A soft contact leaf in a small plastic connector needs help to press on its pin, and this spring gives it. It lies loose in a chamber 3.6 mm wide, between the roof and the leaf. From the chamber's front wall, the leaf's lowest point is 4.8 mm back, and a stop closes the space at 9.8 mm. With the pin in, the leaf lies 1.34 mm below the roof at that point; without it, 1.59 mm. The spring should push with about 8 N when the pin is in, and keep doing so at 100 °C through repeated mating. It carries no signal. Four per product make 8,000 a year.

Pushing 8 N from a space 1.34 mm deep calls for a hard, thin strip. I choose a shallow bow in 301 stainless, 0.2 mm thick and 3.4 mm wide. Over a span of about 8 mm the middle carries 8 × 8/4 = 16 N·mm, and the section modulus is 3.4 × 0.2²/6 = 0.023 mm³, so the stress is about 700 MPa. Annealed stainless would yield; hard-rolled 301 stands near 1,000 MPa.

Two arms slope at 20.5° to the middle, which rests in the leaf's valley; the pin flattens them to about 17°. A flat foot, 0.6 mm long, at each end slides on the plastic roof without digging in. The bow is 9.0 mm long, and 9.1 mm with the pin in, so it keeps about 0.7 mm of play between front wall and stop and can lengthen as it flattens.

The program draws the bow in its free shape. With the pin in it stands 1.34 mm high, just the depth of the space, so a spring made to that shape would push with 0 N instead of 8 N. The strip's stiffness is about 48 × 190,000 × 0.00227/8³ = 40 N/mm, so 8 N takes 0.2 mm of deflection. The middle bend is therefore 41° instead of 34°, with the foot bends still at 17°: the middle lies about 0.2 mm deeper below the foot bends, and the feet tilt by 3.5° until the load lays them nearly flat. The free bow is 1.58 mm high, which just fits the 1.59 mm without the pin.

It is sheared from strip of its own width and formed on a multi-slide. Bends of 1.5 mm inside radius suit the hard temper.

The part in OpenSCAD (millimetres):

```openscad
// Backing spring, in its free shape. The pin flattens the arms to about 17° and the feet against the roof.
// The rear end is at x = 0 and +x runs toward the chamber's front wall; the feet are up, against the roof.

$fn = 96;

LEAF_T = 0.2;
LEAF_W = 3.4;
SPRING_RUNS = [[0.6, -3.5], [4.15, -20.5], [4.15, 20.5], [0.6, 3.5]];  // [length, slope], as thick and wide as the leaf
SPRING_R = 1.5;  // inside the bends

function along(slope) = [cos(slope), sin(slope)];
function normal(slope) = [-sin(slope), cos(slope)];

// Corner i of the strip's middle line, before the bends are rounded
function corner(runs, i) =
    i == 0 ? [0, LEAF_T / 2]
           : corner(runs, i - 1) + runs[i - 1][0] * along(runs[i - 1][1]);

// Points of the bend at corner i, at distance d to the left of the middle line
function bend(runs, radius, i, d) =
    let (
        a = runs[i - 1][1],
        turn = runs[i][1] - a,
        r = sign(turn) * (radius + LEAF_T / 2),
        centre = corner(runs, i) - r * tan(turn / 2) * along(a) + r * normal(a),
        steps = ceil($fn * abs(turn) / 360)
    )
    [for (k = [0 : steps]) centre - (r - d) * normal(a + turn * k / steps)];

// One face of the strip, from end to end
function side(runs, radius, d) =
    let (n = len(runs))
    concat(
        [corner(runs, 0) + d * normal(runs[0][1])],
        [for (i = [1 : n - 1]) each bend(runs, radius, i, d)],
        [corner(runs, n) + d * normal(runs[n - 1][1])]
    );

module strip(runs, radius) {
    upper = side(runs, radius, LEAF_T / 2);
    lower = side(runs, radius, -LEAF_T / 2);
    rotate([90, 0, 0])
        linear_extrude(height = LEAF_W, center = true)
            polygon(concat(lower, [for (i = [len(upper) - 1 : -1 : 0]) upper[i]]));
}

strip(SPRING_RUNS, SPRING_R);
```
